- Three of these hold a motor brake's fixed plate at a set distance from its magnet, and so set the air gap.
- Between the two faces lie an armature of 2.9 mm, a middle plate of 0.9 mm and two lined discs of 2.4 mm each. The gap left over must be 0.20 to 0.22 mm, although every piece varies by some hundredths.
- An M2.5 screw runs through each spacer and clamps it.
- Armature and middle plate slide along its outside in notches 4.65 mm wide, and together lean on it with up to 67 N when the brake holds.
- Hot, dry, with lining dust.
- 60,000 a year.

The stack adds up to 2.9 + 0.9 + 2 x 2.4 = 8.6 mm, so with the gap the nominal length is 8.8 mm. Holding every plate and lining to a hundredth would cost more than sorting one simple piece. The spacers are therefore ground at both ends in grades 0.01 mm apart, each held within 0.002 mm either way, and the assembler picks the grade that brings the gap nearest to 0.21 mm over the measured stack. That keeps it within 0.005 + 0.002 = 0.007 mm of 0.21, and leaves 0.003 mm on either side for errors of measuring.

It is a plain tube turned from 303 stainless bar, which cuts well and needs no plating that would alter its length or wear off under the sliding plates. The outside is 4.4 mm, for 0.25 mm of play in the notches. The 2.7 mm bore clears the screw and leaves 0.85 mm of wall. Tumbling takes the burrs off, so that the ends sit flat.

The part in CadQuery (millimetres):

```python
"""Brake spacer."""

import cadquery as cq

M25_CLEAR = 2.7
END_PLATE_AT = 114.5
YOKE_L = 15.5
YOKE_AT = END_PLATE_AT - YOKE_L
BRAKE_GAP_AIR = 0.2  # set to 0.22 at most by the grade of the spacers
ARMATURE_T = 2.9
MIDDLE_T = 0.9
DISC_T = 1.2
LINING_T = 0.6
SPACER_D = 4.4
ARMATURE_AT = YOKE_AT - BRAKE_GAP_AIR - ARMATURE_T
MIDDLE_AT = ARMATURE_AT - 2 * LINING_T - DISC_T - MIDDLE_T
DISCS_AT = [face - LINING_T - DISC_T for face in (MIDDLE_AT, ARMATURE_AT)]
SPACER_AT = DISCS_AT[0] - LINING_T
SPACER_L = YOKE_AT - SPACER_AT
outside = SPACER_D
inside = M25_CLEAR
length = SPACER_L

result = cq.Workplane("XY").circle(outside / 2).circle(inside / 2).extrude(length)
```
